A clothes rack stands on two of these, one at each side, 200,000 a year. Datum: floor level at the middle of the foot; x points to the other foot, y runs front to back, z up.

- Two vertical steel tubes, 22.1 mm over their coat, stand at y = ±155 with their ends at z = 3.
- Two horizontal tubes, 16.1 mm over their coat, arrive from +x at y = ±77.5, z = 24, and end at x = -14.
- The buyer pushes all four in by hand, without tools.
- An optional castor with an 8 mm push-in stem fits near each end.
- Each upright brings down up to 200 N. The rack has no diagonals, so these joints also resist sway.
- One upright may be loaded with the other empty, from a rail 1.5 m up; the rack must not tip on a level floor.
- Length at most 480 mm. Indoor use.

The foot has to hold four tubes upright and spread a high load, with no tools. I mould it in PP as a channel open underneath, with a 2.5 mm wall and drafted sides, so that one core forms the hollow.

It is 420 mm long, which puts 55 mm of foot beyond each upright's axis. The upright sockets are 35 mm deep, and each has a 3 mm floor that rests on the ground, so without castors the weight does not bend the channel. Three ribs in each socket grip the tube 0.2 mm tight, and the wall flexes between them, so it can be pushed home by hand. The horizontal sockets have a deeper chamfer, because their mouths lean.

An open channel twists easily. Crossed ribs, set at 40° and 1.2 mm thick at their lower edges, stiffen it between each horizontal tube and its upright, where sway loads it. Near the ends, two tapered holes take the castor stems. They are 8.65 mm at the mouth (`STEM_D`) and 7.9 mm at their 31 mm depth, so an 8 mm stem that fills the hole is gripped over its last 4 mm, at about 120 N (PP at 1300 MPa, friction 0.3). With a mouth of 8.3 mm they would narrow to 7.5 mm: the stem would bind 12 mm in, and to push it to the bottom would take some 2,000 N.

The part in FreeCAD (millimetres):

```python
"""Foot. Its shoe-bar sockets open toward +X. The middle boss is closed."""

from math import radians, tan
import FreeCAD as App
import Part
from FreeCAD import Vector

SPAN_Y = 310  # between the uprights
LOWER_D = 22
BAR_D = 16
WALL, DRAFT, LEAST_DRAFT = 2.2, 1, 0.7  # of the mouldings
TIGHT, LEAD_IN, LEAD_ANGLE = 0.2, 0.4, 15  # undersize of a push fit, and its chamfer
LANDS, LAND_W, BAR_LAND_W, RELIEF = 3, 5, 3, 0.4  # ribs that grip in a socket, and the bore's oversize between them
COAT = 0.1  # what the powder adds to a black tube's diameter; its sockets are so much wider
BAR_LEAD_IN = 1  # a shoe bar's socket opens in a leaning face, so its chamfer runs deeper
FOOT_L, FOOT_W, FOOT_H, FOOT_DRAFT, FOOT_EDGE_R = 420, 39, 35, 3, 3.5
TOE_L, TOE_DROP = 40, 2
SPINE_W, LEDGE_Z = 25, 24
BOSS_D, BOSS_Z, MIDDLE_BOSS_Z = 28, 38, 41
BAR_PITCH, BAR_BOSS_D, BAR_BOSS_L, BAR_BOSS_LEAN = 155, 21, 35, 5
FOOT_WALL, SEAT_Z, BAR_SEAT = 2.5, 3, 14  # wall, and floors of the sockets
RIBS, RIB_T, RIB_Z = 3, 1.2, 5  # from the middle to each shoe bar
CROSSES, CROSS_Y, CROSS_PITCH, CROSS_ANGLE = 3, 115, 27, 40  # crossed ribs from each shoe bar to its upright
CASTER_PITCH, STEM_D, STEM_DEPTH = 380, 8.65, 31  # empty tapered sockets that grip 8 mm push-in caster stems only near the bottom
ROW_Y, BAR_Y = ((-span / 2, span / 2) for span in (SPAN_Y, BAR_PITCH))
ORIGIN, UP = Vector(0, 0, 0), Vector(0, 0, 1)


def slope(angle):
    return tan(radians(angle))


def cone(r, height, flare, base=ORIGIN, axis=UP, sweep=360):
    """A round of radius r at its base, widening by the angle flare"""
    return Part.makeCone(r, r + height * slope(flare), height, base, axis, sweep)


def bar(length, width, height, flare, base, angle=0):
    """A bar along X, turned by angle about its base's centre. Its long sides widen upward by the angle flare"""
    x, low, high = -length / 2, width / 2, width / 2 + height * slope(flare)
    profile = Part.makePolygon([
        Vector(x, -low, 0),
        Vector(x, low, 0),
        Vector(x, high, height),
        Vector(x, -high, height),
        Vector(x, -low, 0),
    ])
    solid = Part.Face(profile).extrude(Vector(length, 0, 0))
    solid.Placement = App.Placement(base, App.Rotation(UP, angle))
    return solid


def round_top(body, top, r):
    """Rounds the upper edges, except those that run across the foot"""
    edges = [e for e in body.Edges if e.CenterOfMass.z > top - TOE_DROP and e.BoundBox.YLength > 1]
    return body.makeFillet(r, edges)


def socket(mouth, d, depth):
    """The room of a socket for diameter d. Ribs grip, and the wall flexes between them, so that a hand can push it home"""
    lead_in, land = (BAR_LEAD_IN, BAR_LAND_W) if d == BAR_D + COAT else (LEAD_IN, LAND_W)
    bore, grip = (d + RELIEF) / 2, (d - TIGHT) / 2
    room = Part.makeCylinder(bore, depth)
    for k in range(LANDS):
        rib = Part.makeBox(WALL, land, depth, Vector(bore - WALL / 2, -land / 2, 0))
        room = room.cut(rib.rotated(ORIGIN, UP, 360 * k / LANDS))
    core = Part.makeCylinder(grip, depth).fuse(cone(grip + lead_in, 2 * WALL, -LEAD_ANGLE))
    room = room.fuse(core.rotated(ORIGIN, UP, 180))  # keeps the seam off the lands
    room.Placement = mouth
    return room


def foot_hull(inset):
    """The foot's outside, or with an inset of one wall the hollow under it."""
    top, spine, ledge = FOOT_H - inset, SPINE_W / 2 - inset, LEDGE_Z - inset
    toe = FOOT_L / 2 - TOE_L
    toe_cut = Part.Face(Part.makePolygon([  # sloping toes
        Vector(-FOOT_W, toe, top),
        Vector(-FOOT_W, FOOT_L / 2, top - TOE_DROP),
        Vector(-FOOT_W, FOOT_L / 2, top),
        Vector(-FOOT_W, toe, top),
    ])).extrude(Vector(2 * FOOT_W, 0, 0))
    # ledge between the uprights
    ledge_cut = bar(FOOT_W, SPAN_Y + 2 * inset, FOOT_H, DRAFT, Vector(0, 0, ledge))
    # spine on the ledge
    spine_l = SPAN_Y + 4 * WALL
    ridge = bar(spine_l, 2 * spine, top - ledge, -FOOT_DRAFT, Vector(0, 0, ledge), 90)
    ridge = round_top(ridge, top, FOOT_EDGE_R - inset)

    straight = FOOT_L - FOOT_W
    end = cone(FOOT_W / 2 - inset, top, -FOOT_DRAFT, Vector(0, straight / 2, 0), UP, 180)
    hull = bar(straight, FOOT_W - 2 * inset, top, -FOOT_DRAFT, ORIGIN, 90)
    hull = hull.multiFuse([end, end.rotated(ORIGIN, UP, 180)]).removeSplitter()
    hull = hull.cut(toe_cut).cut(toe_cut.rotated(ORIGIN, UP, 180))
    hull = round_top(hull, top, FOOT_EDGE_R - inset)
    return hull.cut(ledge_cut).fuse(ridge).removeSplitter()


def foot_ribs():
    """Ribs and bosses in the hollow of the foot"""
    casters = [(0, -CASTER_PITCH / 2), (0, CASTER_PITCH / 2)]
    uprights = [(0, y) for y in ROW_Y]
    points = [(0, y * k / RIBS) for y in BAR_Y for k in range(1, RIBS + 1)] + uprights + casters
    ribs = [bar(FOOT_W, RIB_T, FOOT_H, LEAST_DRAFT, Vector(x, y, RIB_Z)) for x, y in points]

    crossings = [CROSS_Y + CROSS_PITCH * (k - (CROSSES - 1) / 2) for k in range(CROSSES)]
    crosses = [  # the crosses keep the foot from twisting when the rack sways
        bar(2 * FOOT_W, RIB_T, FOOT_H, LEAST_DRAFT, Vector(0, y, RIB_Z), angle)
        for angle in (-CROSS_ANGLE, CROSS_ANGLE)
        for y in crossings
    ]
    zone = Part.makeBox(
        FOOT_W, (SPAN_Y - LOWER_D - BAR_PITCH) / 2, FOOT_H, Vector(-FOOT_W / 2, BAR_PITCH / 2, RIB_Z)
    )
    for cross in crosses:
        cross = cross.common(zone)
        ribs += [cross, cross.rotated(ORIGIN, UP, 180)]

    for points, r in ((uprights, LOWER_D / 2 + WALL), (casters, STEM_D / 2 + FOOT_WALL)):
        ribs += [cone(r, FOOT_H, LEAST_DRAFT, Vector(x, y, 0)) for x, y in points]

    r = BAR_D / 2 + WALL
    top_r = r + BAR_D * slope(DRAFT)
    for y in BAR_Y:
        arc = Part.Arc(
            Vector(-FOOT_W, y - r, LEDGE_Z), Vector(-FOOT_W, y, LEDGE_Z - r), Vector(-FOOT_W, y + r, LEDGE_Z)
        ).toShape()
        sides = Part.makePolygon([
            Vector(-FOOT_W, y + r, LEDGE_Z),
            Vector(-FOOT_W, y + top_r, LEDGE_Z + BAR_D),
            Vector(-FOOT_W, y - top_r, LEDGE_Z + BAR_D),
            Vector(-FOOT_W, y - r, LEDGE_Z),
        ])
        ribs.append(Part.Face(Part.Wire([arc] + sides.Edges)).extrude(Vector(2 * FOOT_W, 0, 0)))

    ribs = ribs[0].multiFuse(ribs[1:])
    for x, y in casters:
        ribs = ribs.cut(cone(STEM_D / 2, STEM_DEPTH, -LEAST_DRAFT, Vector(x, y, 0)))
    return ribs.common(foot_hull(FOOT_WALL / 2))


foot = foot_hull(0)
for y, top in ((-SPAN_Y / 2, BOSS_Z), (0, MIDDLE_BOSS_Z), (SPAN_Y / 2, BOSS_Z)):
    foot = foot.fuse(cone(BOSS_D / 2, top - LEDGE_Z, -DRAFT, Vector(0, y, LEDGE_Z)))
for y in BAR_Y:  # shoe-bar bosses
    foot = foot.fuse(
        Part.makeCylinder(BAR_BOSS_D / 2, BAR_BOSS_L, Vector(BAR_BOSS_L / 2, y, LEDGE_Z), Vector(-1, 0, 0))
    )
for y in BAR_Y:  # their ends lean in
    for x in (-(BAR_BOSS_L + FOOT_W) / 2, (BAR_BOSS_L + FOOT_W) / 2):
        foot = foot.cut(bar(FOOT_W, FOOT_W, BAR_BOSS_D, BAR_BOSS_LEAN, Vector(x, y, LEDGE_Z), 90))
foot = foot.removeSplitter()
foot = foot.cut(foot_hull(FOOT_WALL))
# the middle boss is cored from below
foot = foot.cut(cone(LOWER_D / 2, FOOT_H, DRAFT, Vector(0, 0, MIDDLE_BOSS_Z - FOOT_WALL), Vector(0, 0, -1)))
foot = foot.fuse(foot_ribs()).removeSplitter()
for y in ROW_Y:
    mouth = App.Placement(Vector(0, y, BOSS_Z), App.Rotation(Vector(0, 1, 0), 180))
    foot = foot.cut(socket(mouth, LOWER_D + COAT, BOSS_Z - SEAT_Z))
for y in BAR_Y:
    mouth = App.Placement(Vector(FOOT_W / 2, y, LEDGE_Z), App.Rotation(Vector(1, 0, -1), 180))
    foot = foot.cut(socket(mouth, BAR_D + COAT, FOOT_W / 2 + BAR_SEAT))

result = foot.removeSplitter()
Part.show(result)
```
